Dust and fingers must be kept off the ball screw of a vertical axis, 762 mm long, while its carriage runs underneath. Datum: upper end x 0, middle y 0, the axis's underside z 0, in mm.

- Fixing: a cleat at each end only, 60 wide, top face at z 69.5, with M4 threads at x 7 and 755, y ±24.
- The carriage has a deck at z 58 and wings that rise outside y ±56. It passes along the whole length between the cleats.
- A plate on the wings moves at z 75, over the cover.
- The axis's side walls have their inner faces at y ±57.5 and end at z 48. End plates close it at x 0 and 762, up to z 72; they are fitted before the cover.
- A 30 N push at mid-length must not press the cover onto the carriage.
- Dry hall; visible face; 60 a year.

Held only at its ends, the cover has to be stiff over 748 mm in a gap 17 mm high. A flat 2.5 mm strip would bend about 27 mm under the 30 N push. Sloping both sides down by 8 mm makes the section nearly 13 times as stiff, and it bends about 2 mm.

The cover is therefore a shallow roof: a flat 62 mm wide for the cleats, then slopes to y ±54. Its edges end at z 61.5, 3.5 mm above the deck, so the push doesn't close the gap. They pass the wings by 2 mm, and the top at z 72 leaves 3 mm under the moving plate, enough for low screw heads.

The cover shields the screw from the front only. Between its edges and the side walls a slot 13.5 mm high stays open, because the carriage reaches out to its wings there. A finger fits through and touches the screw about 50 mm further in, so the cover doesn't keep fingers off. No shape of the cover can: the deck passes at z 58 and the walls end at z 48, so at least 10 mm must stay open, and a slot that wide keeps fingers off only if the screw lies 80 mm or more behind it. The lead engineer therefore has to add a guard before the axis runs: all round the robot, with doors that stop the drives when opened, and with any mesh no wider than 20 mm and at least 120 mm from all that moves. Some dust still drifts in at the sides, so the screw must be wiped clean each time it is greased. Whether that will do, or the axis needs another base and carriage with a sealing band, is also the lead engineer's choice.

The section is constant, so it is extruded in 6063-T6, sawn to 761 ±0.5 mm and drilled with four 4.5 mm holes. At the full 762 mm it would have no play between the end plates, and a cover sawn slightly long wouldn't go in. At 761 mm it has 0.5 mm at each end, and the longest one allowed, 761.5 mm, still has 0.5 mm in all. The holes are 748 mm apart, as the cleats' threads are, and so 6.5 mm from the ends.

CAD program (CadQuery, mm):

```python
"""Z cover."""

import cadquery as cq

CLEARANCE = {3: 3.4, 4: 4.5, 5: 5.5, 6: 6.6, 8: 9, 10: 11}
COVER_WALL = 2.5
CLEAT = (14, 60, 10)
COVER_HOLES = 24
COVER_PLAY = 0.5  # at each end, so that the cover drops in between the end plates
Z_AXIS = dict(wide=135, high=72, length=762)

length = Z_AXIS["length"]
e, top, t = Z_AXIS["wide"] / 2 - 13.5, Z_AXIS["high"], COVER_WALL
half = [(31, top), (e, top - 8), (e, top - 8 - t), (31, top - t)]

result = (
    cq.Workplane("YZ")
    .workplane(offset=COVER_PLAY)
    .polyline(half + [(-y, z) for y, z in reversed(half)])
    .close()
    .extrude(length - 2 * COVER_PLAY)
    .faces(">Z")
    .workplane(origin=(length / 2, 0, top))
    .rarray(length - CLEAT[0], 2 * COVER_HOLES, 2, 2)
    .hole(CLEARANCE[4], t)
)
```
